A needle robot for MRI scanners needs an upright wall at its rear end. Positions are x across from the middle and z up from the table; the wall's front face is the datum for depth.

- Base: edge 25 mm thick, z 45 to 70, with M6 threads at x ±20 and ±58, z 57.5.
- Rib: 24 mm thick at x 0, up to z 195, with M6 threads at z 90, 121 and 152 and a 5 mm dowel standing out 10 mm at z 168.
- Leg joint on the front at x 0, z 211: foot 30 mm across, spigot 16 x 3, six M3 threads on a 23 mm circle, one straight to each side. It pushes and pulls with up to 270 N.
- A connector block, 108 x 76 mm with 6 mm corners, passes through at x 66, z 111.
- Two M16 suction-cup stems, axes 17 mm behind the datum: at x 129, z 196, pointing outward and 27° up; at x 125, z 27, 27° down.
- Stay 5 mm clear of the table.
- No metal, no magnetism. Two a year.

Base, rib and leg joint all meet one flat face, so I mill the wall from PA6 plate: no mould, tough threads and no metal.

The wall is 20 mm thick. Screw heads sink in from behind and leave 13 mm of plate under each M6. The leg's 270 N acts above the top rib screw; that screw takes about 240 N, or 12 MPa in a nylon M6, so three along the rib are enough.

An M16 thread in a 20 mm edge would leave only 2 mm each side. Two pads on the back bring the plate to 34 mm there, with 9 mm each side of the thread, and the 17 mm axis runs through their middle. Their faces are cut square to the stems.

The connector's window has 0.2 mm of play all round. The dowel hole has a 3 mm vent to the back. A triangular window on the free side saves weight. Outer edges are rounded, which suits a draped machine.

The model, in CadQuery:

```python
"""Rear wall. x and y are the robot's x and z; z = 0 is the face toward the legs."""

import math
import cadquery as cq

PITCH = {3: 0.5, 4: 0.7, 5: 0.8, 6: 1, 8: 1.25, 16: 2, 22: 1, 24: 1}  # M22 and M24 are fine
CLEAR = {3: 3.4, 4: 4.5, 5: 5.5, 6: 6.6}  # ISO 273, medium
COUNTERBORE = {3: 6.2, 4: 8.4, 5: 9, 6: 14}
BASE_Z, BASE_T = 70, 25
WALL_T = 20
LEG5_Z = 211
EDGE_R = 4
BASE_REAR_X = 82
RIB_WALL_SCREWS_Z, RIB_DOWEL_Z, DOWEL_VENT_D, WALL_RECESS_Z = (90, 121, 152), 168, 3, 184
WALL_BASE_SCREWS_X = (-58, -20, 20, 58)
WALL_WINDOW = [(-61, BASE_Z + 4, 7), (-14, BASE_Z + 4, 7), (-14, 198, 6, -210)]
HORNS = [((129, 196), 27), ((125, 27), -27)]  # seats of the cups when the robot lies on its side: middle, angle
HORN_W, HORN_STOCK, PAD_W, PAD_L, PAD_H, PAD_R, PAD_AXIS = 44, 6, 34, 55, 14, 12, 17
FRAME_GRIP = 13
PLUG_X, PLUG_Z = 66, 111
SOCKET_W = 108
SOCKET_H = 76
SOCKET_R = 6
STEM_D = 16
FOOT_T = 5.5
FOOT_SPIGOT_D = 16
FOOT_SPIGOT_L = 3
FOOT_BOLT_R = 11.5
FOOT_SCREW_L = 16
PIN_D = 5
PIN_L = 10


def polar(radius, angle):
    return radius * math.cos(math.radians(angle)), radius * math.sin(math.radians(angle))


def outline(corners):
    """A sketch through (x, y, corner radius, radius of the edge that follows: + bulges to its left)."""
    corners = [(*c, 0, 0)[:4] for c in corners]
    path = cq.Workplane("XY").moveTo(*corners[0][:2])
    for (_, _, _, bulge), end in zip(corners, corners[1:] + corners[:1]):
        path = path.radiusArc(end[:2], bulge) if bulge else path.lineTo(*end[:2])
    sketch = cq.Sketch().face(path.wire().val())
    for x, y, radius, _ in corners:
        if radius:
            sketch = sketch.vertices(cq.selectors.NearestToPointSelector((x, y, 0))).fillet(radius).reset()
    return sketch


def core_depth(size, depth):
    return depth + 2 * PITCH[size]


WALL_SCREWS = [(x, BASE_Z - BASE_T / 2) for x in WALL_BASE_SCREWS_X] + [(0, z) for z in RIB_WALL_SCREWS_Z]


def horn_point(horn, along, across):
    (x, z), angle = horn
    return x + polar(along, angle)[0] + polar(across, angle + 90)[0], z + polar(along, angle)[1] + polar(across, angle + 90)[1]


def horn_plane(horn):
    return cq.Plane(origin=(*horn_point(horn, 0, 0), -PAD_AXIS), xDir=(0, 0, 1), normal=(*polar(1, horn[1]), 0))


def wall_outline():
    (top, low), half, bottom, left = HORNS, HORN_W / 2, BASE_Z - BASE_T, -BASE_REAR_X
    return outline([(left, bottom, 5), (left, BASE_Z + 10, 0, 240), (-8, 233, 19), (*horn_point(top, -38, half), 30), horn_point(top, HORN_STOCK, half),
                    horn_point(top, HORN_STOCK, -half), (*horn_point(top, -4, -half), 6, 220), (*horn_point(low, -4, half), 6), horn_point(low, HORN_STOCK, half),
                    horn_point(low, HORN_STOCK, -half), (*horn_point(low, -83, -half), 30)])


def pad_outline(horn):
    return outline([horn_point(horn, HORN_STOCK, -PAD_W / 2), horn_point(horn, HORN_STOCK, PAD_W / 2),
                    (*horn_point(horn, -PAD_L, PAD_W / 2), PAD_R + 2), (*horn_point(horn, -PAD_L, -PAD_W / 2), PAD_R + 2)])


def free(edge):
    center = edge.Center()
    return all(horn_plane(horn).toLocalCoords(center).z < HORN_STOCK - 0.1 or (center - horn_plane(horn).origin).Length > HORN_W for horn in HORNS)


def level(x, y, z):
    return cq.Workplane("XY", origin=(x, y, z))


wall = (
    cq.Workplane("XY")
    .placeSketch(wall_outline())
    .extrude(-WALL_T)
    .cut(cq.Workplane("XY").placeSketch(outline(WALL_WINDOW)).extrude(-WALL_T))
)
wall = wall.faces(">Z or <Z").edges().filter(free).fillet(EDGE_R)

for horn in HORNS:
    wall = wall.union(level(0, 0, -WALL_T).placeSketch(pad_outline(horn)).extrude(-PAD_H))
wall = wall.faces("<Z").edges().filter(free).fillet(PAD_R)

for horn in HORNS:
    seat = cq.Workplane(horn_plane(horn))
    wall = (
        wall.cut(seat.box(2 * HORN_W, HORN_W + 8, HORN_STOCK + 1, centered=(True, True, False), combine=False))
        .cut(cq.Workplane(horn_plane(horn)).circle(STEM_D / 2).extrude(-30))
        .cut(cq.Workplane(horn_plane(horn)).circle((STEM_D - PITCH[STEM_D]) / 2).extrude(-core_depth(STEM_D, 30)))
    )

socket_window = cq.Sketch().rect(SOCKET_W + 0.4, SOCKET_H + 0.4).vertices().fillet(SOCKET_R + 0.2).reset()
wall = wall.cut(level(PLUG_X, PLUG_Z, 0).placeSketch(socket_window).extrude(-WALL_T))

# The spigot hole and six screw holes of a universal joint's foot.
wall = (
    wall.cut(level(0, LEG5_Z, 0).circle(FOOT_SPIGOT_D / 2).extrude(-(FOOT_SPIGOT_L + 0.5)))
    .cut(level(0, LEG5_Z, -WALL_T).polarArray(FOOT_BOLT_R, 0, 360, 6).circle(CLEAR[3] / 2).extrude(WALL_T))
    .cut(level(0, LEG5_Z, -WALL_T).polarArray(FOOT_BOLT_R, 0, 360, 6).circle(COUNTERBORE[3] / 2).extrude(WALL_T - FOOT_SCREW_L + FOOT_T))
)

wall = (
    wall.cut(level(0, 0, -WALL_T).pushPoints(WALL_SCREWS).circle(CLEAR[6] / 2).extrude(WALL_T))
    .cut(level(0, 0, -WALL_T).pushPoints(WALL_SCREWS).circle(COUNTERBORE[6] / 2).extrude(WALL_T - FRAME_GRIP))
    .cut(level(0, RIB_DOWEL_Z, 0).circle(PIN_D / 2).extrude(-(PIN_L + 1)))
    .cut(level(0, RIB_DOWEL_Z, 0).circle(DOWEL_VENT_D / 2).extrude(-WALL_T))
    .cut(level(0, WALL_RECESS_Z, -WALL_T).circle(COUNTERBORE[6] / 2).extrude(2))
)

result = wall
```
